The supply cable of a feeder trolley enters under the left rear corner of its aluminium table, which is 20 mm thick. Design the housing that holds the cable there. From the table's left edge and rear edge, the 14 mm cable comes up from below at 47 and 28 mm, in an M25 gland. A sheet bracket for the feeder sockets begins 51 mm from the left edge, along the rear edge, and hangs 46 mm down; the wires pass on toward it. From 73 mm onward a separate cover continues to the right, and it must come off for service while the cable stays put. If the cable snags, the trolley's full 200 N push may pull on it. Indoor use, 150 a year.

The pull decides how the box hangs. With screws only into the table's underside, a downward pull would load their threads directly. So the left wall rises 18 mm beside the table, and two M4 screws go into the edge, where the pull loads them across. A third screw holds a lip at the front. It sits 59 mm in from the left edge and the cable 47 mm, so it still takes much of the pull along its thread: 200 × 47 / 59, about 160 N. An M4 thread 8 mm deep in the aluminium bears well over 2000 N.

It is bent from 1.5 mm DC01 sheet, laser-cut and powder-coated, since 150 a year justifies no press tool. The floor lies 60 mm below the table. About 50 mm remains above the gland's thread for the wires to fan out and turn. The gland hole is 25.5 mm.

The right side is left open and ends just short of the service cover, so the two parts separate without touching the cable. The rear wall is cut down to 13.5 mm where the socket bracket begins, which clears the bracket and lets the wires through.

The part in build123d (millimetres):

```python
"""Gland box. x runs right from the middle of the table's width, y forward from 33 mm ahead of its rear edge, z up from the underside of the box's floor."""

from build123d import *

X = Vector(1, 0, 0)
Z = Vector(0, 0, 1)
SIDES = (-1, 1)
UP = (Align.CENTER, Align.CENTER, Align.MIN)
CLEAR = {3: 3.4, 4: 4.5, 5: 5.5, 6: 6.6, 8: 9}
TABLE_W, TABLE_T, TABLE_Y, TABLE_Z = 574, 20, (-33, 290), 825
UNDER = TABLE_Z - TABLE_T
BRACKET_X = (-236, 246)
BRACKET_H = 46
COVER_T, COVER_Y, COVER_H, COVER_LIP = 1.5, (TABLE_Y[0], 22), 60, 18
COVER_X, COVER_SEAM = (-TABLE_W / 2 - COVER_T, 248), -214
COVER_SCREWS = [(x, COVER_Y[1] + 10) for x in (-228, -190, 20, 230)]
COVER_END_Y = (-20, 8)  # screws in the table's edge take a pull on the cable
GLAND_D = 25
GLAND = (-240, -5, UNDER - COVER_H)


def at(place, way=Z):
    """A place whose z axis points along way."""
    return Plane(place, z_dir=way).location


def drill(places, way, d, depth):
    with Locations(*[at(p, way) for p in places]):
        Cylinder(d / 2, depth, align=UP, mode=Mode.SUBTRACT)


def span(u, v, mode=Mode.ADD):
    """A rectangle between two pairs of limits."""
    with Locations((sum(u) / 2, sum(v) / 2)):
        Rectangle(abs(u[1] - u[0]), abs(v[1] - v[0]), mode=mode)


def fold(plane, middle, t, limits):
    """Sheet along a middle line, bent at an inside radius of t, between limits on the plane's normal."""
    normals = [Z.cross(Vector(b) - Vector(a)).normalized() for a, b in zip(middle, middle[1:])]
    corners = list(zip(middle, normals[:1] + normals, normals + normals[-1:]))
    skins = [(Vector(p) + (a + b) * s * t / 2 / (1 + a.dot(b)), s * a.cross(b).Z) for s in SIDES for p, a, b in corners[::-s]]
    with BuildSketch(plane.offset(limits[0]), mode=Mode.PRIVATE) as section:
        Polygon(*[p for p, _ in skins], align=None)
        for p, inside in skins:
            if abs(inside) > 0.01:
                fillet(section.vertices().sort_by_distance(p)[0], t if inside > 0 else 2 * t)
    extrude(section.sketch, limits[1] - limits[0], dir=plane.z_dir)


def trough(limits, h, t):
    """The middle line of a U that stands on 0."""
    a, b = limits[0] + t / 2, limits[1] - t / 2
    return [(a, h), (a, t / 2), (b, t / 2), (b, h)]


side = -1

t, top = COVER_T, COVER_H - COVER_T / 2
with BuildPart() as p:
    fold(Plane.YZ, [*trough(COVER_Y, COVER_H, t)[:3], (COVER_Y[1] - t / 2, top), (COVER_Y[1] + COVER_LIP, top)], t,
         (COVER_X[0] + 2 * t, COVER_X[1] - 2 * t))
    fold(Plane.XZ, [(COVER_X[0] + t / 2, COVER_H + COVER_LIP), *trough(COVER_X, COVER_H, t)[1:]], t, (2 * t - COVER_Y[1], -COVER_Y[0] - 2 * t))
    with BuildSketch(Plane.XZ.offset(-COVER_Y[0])):  # open toward the socket bracket
        span((BRACKET_X[0] - 0.5, COVER_X[1]), (COVER_H - BRACKET_H - 0.5, COVER_H))
    extrude(amount=-t, mode=Mode.SUBTRACT)
    drill([GLAND[:2]], Z, GLAND_D + 0.5, t)
    drill([(x, y, COVER_H) for x, y in COVER_SCREWS], -Z, CLEAR[4], t)
    drill([(COVER_X[0], y, COVER_H + TABLE_T / 2) for y in COVER_END_Y], X, CLEAR[4], t)
    split(bisect_by=Plane((COVER_SEAM + side / 4, 0, 0), z_dir=X * side))

result = p.part
```
